An 80 A motor controller sits inside the nose of an electric drone and has to shed its heat to the air outside. It gives off about 40 W at full power, far less in cruise, in air up to 40 °C that flows past at 19 m/s from front to rear. The cooler closes a recess in the nose 72.6 mm wide and 76.6 mm long. From the recess's centre, M3 threads in the nose lie at x = ±32, y = ±31. The controller hangs below through an opening 55 x 70 mm, on ears 2 mm thick with clearance holes for M3 at x = ±23.1, y = 0. We build 100 a year.

The cooler is also the lid of the recess, so it starts as a 72 x 76 mm plate with 0.3 mm to spare all round. I mill it from 6061-T6, which conducts well and needs no die at this volume.

Nine fins, 1.6 mm thick and 13 mm tall, run the full length in the direction of the air. With the base they give about 0.0236 m². At 50 W/m²K, 40 W raises it by 40 / (50 × 0.0236) = 34 K, so it reaches about 74 °C on the hottest day at full power.

The 6.6 mm pitch leaves 5 mm gaps for the cutter. It also puts the controller's two M3 threads midway between fins, so drill and tap can run right through the 4 mm base. The fins span only 54.4 mm, which leaves room beside them for the four screw heads that hold the plate to the nose.

CAD program (build123d, mm):

```python
"""Heat sink."""

from build123d import *

SINK_BASE = (72, 76, 4)
FINS, FIN_PITCH, FIN, FIN_TALL = 9, 6.6, 1.6, 13
SINK_SCREWS, ESC_SCREWS = [(sx * 32, sy * 31) for sx in (-1, 1) for sy in (-1, 1)], [(sx * 3.5 * FIN_PITCH, 0) for sx in (-1, 1)]
BASE = (Align.CENTER, Align.CENTER, Align.MIN)

with BuildPart() as sink:
    Box(*SINK_BASE, align=BASE)
    with BuildSketch(Plane.XY.offset(SINK_BASE[2])):
        with GridLocations(FIN_PITCH, 1, FINS, 1):
            Rectangle(FIN, SINK_BASE[1])
    extrude(amount=FIN_TALL)
    with Locations(*SINK_SCREWS):
        Hole(3.4 / 2)
    with Locations(*ESC_SCREWS):
        Hole(3 / 2)

result = sink.part
```
